- Closes the back of a robot's elbow, so that no finger can enter while the forearm swings forward from 0 to 80°. It moves with the forearm.
- Datum: middle of the elbow's axis, arm hanging.
- Inside it: a fixed drum of 33 mm radius, 40.8 mm wide.
- Outside it: recesses of 36.6 mm radius and 49.2 mm width, in the sleeve above and the forearm shell below. Behind the elbow the sleeve ends 14° below the axis.
- The elbow's drive is held to 2 N m.
- In front: a fork 48 mm wide. Its legs reach 7 mm behind the axis and end in 24 mm round eyes centred on it.
- A fixed stop pin beside the drum reaches out to 22.8 mm from the axis.
- Fixing: the forearm plate's rear face, 14 mm behind the axis, with M3 threads 8 mm to each side and 55 mm below.
- The same piece should fit left and right arms.
- Load: a visitor's hand pressing on it. It is seen, and painted.
- 120 a year.

Only 3.6 mm lies between drum and recess. I split it into a 2.4 mm wall and 0.6 mm of play on each side, so the shell runs from 33.6 to 36 mm radius. The play stays the same at every angle, and is too narrow for a finger.

The shell is 48 mm wide with an end wall on each side, which stiffens it against a pressing hand. A 47 mm round opening in these walls passes the stop pin with 0.7 mm to spare. In front it ends 7.6 mm behind the axis, clear of the fork.

With the arm straight, its upper end stands 20° above the axis, inside the sleeve. As the arm bends it turns down and the drum fills the view. Past 34° this end leaves the sleeve, and at 80° it bares 26 mm of drum. When the arm straightens, the end closes on the sleeve's edge and can nip a finger on the drum. To the drive's 2 N m, forearm and hand, about 0.45 kg centred 160 mm from the axis, add up to 0.7 N m: at 36 mm that is 75 N, and a square edge would cut in. So the end's outer edge is rounded by 1 mm. Before the arm meets visitors, the designer of its control must also hold the drive's push toward straight to 0.5 N m, which with the weight leaves 33 N; until then the nip stays at 75 N. Against the weight the drive keeps its 2 N m, or the forearm would drop. A force gauge between end and sleeve must confirm the 33 N on the first arm. A 3 mm tab, 26 mm wide, reaches down to the two screws.

PA12 powder printing makes the undercut shell in one piece without a tool. It is symmetrical, so one part serves both arms.

CAD program (CadQuery, mm):

```python
"""Elbow guard. For both arms. Origin in the middle of the elbow; its tab is screwed to the back of the forearm plate."""

import math

import cadquery as cq

ELBOW_Y = -14  # ahead of the arm's middle, so that the forearm swings round the sleeve
WALL = 3
FOREARM_SPLIT = -3
GUARD_R, GUARD_WALL, GUARD_EYE, GUARD_PLAY, GUARD_END = 36, 2.4, 23.5, 0.6, 20  # its end lies so many degrees above the axis
GUARD_SCREW = (8, -55)
CLEAR = {2.5: 2.9, 3: 3.4, 4: 4.5, 5: 5.5, 6: 6.6, 8: 9}
SERVO_H = 34
HORN_T = 4.5
LINK_T = 3
IDLER_GAP = 0.5
FORK_T = 3
FORK_W = 14
FORK_Z = (-LINK_T - IDLER_GAP, SERVO_H + HORN_T)  # inside faces


def rod_x(radius, half_length):
    """A cylinder along x, centred on the elbow."""
    return cq.Workplane("ZY").circle(radius).extrude(half_length, both=True)


half, link = (FORK_Z[1] - FORK_Z[0]) / 2 + FORK_T, FOREARM_SPLIT + LINK_T - ELBOW_Y
(x, z), edge = GUARD_SCREW, 5

tab = (
    cq.Workplane("XY", origin=(0, link, z - edge))
    .box(2 * (x + edge), WALL, -GUARD_EYE - (z - edge), centered=(True, False, False))
)

# the guard's sector: behind the fork, and below the upper end
front, reach, slope = FORK_W / 2 + GUARD_PLAY, 2 * GUARD_R, math.tan(math.radians(GUARD_END))
sector = (
    cq.Workplane("YZ")
    .polyline([(front, -reach), (reach, -reach), (reach, reach * slope), (front, front * slope)])
    .close()
    .extrude(2 * half, both=True)
)

screws = (
    cq.Workplane("XZ", origin=(0, link + WALL, 0))
    .pushPoints([(x, z), (-x, z)])
    .circle(CLEAR[3] / 2)
    .extrude(WALL)
)

guard = (
    rod_x(GUARD_R, half)
    .edges("%CIRCLE")
    .fillet(2)
    .union(tab)
    .cut(rod_x(GUARD_R - GUARD_WALL, half - GUARD_WALL))
    .cut(rod_x(GUARD_EYE, half))
    .intersect(sector)
    .edges(">Z")
    .fillet(1)  # the upper end's outer edge, which can nip a finger
    .cut(screws)
)

result = guard
```
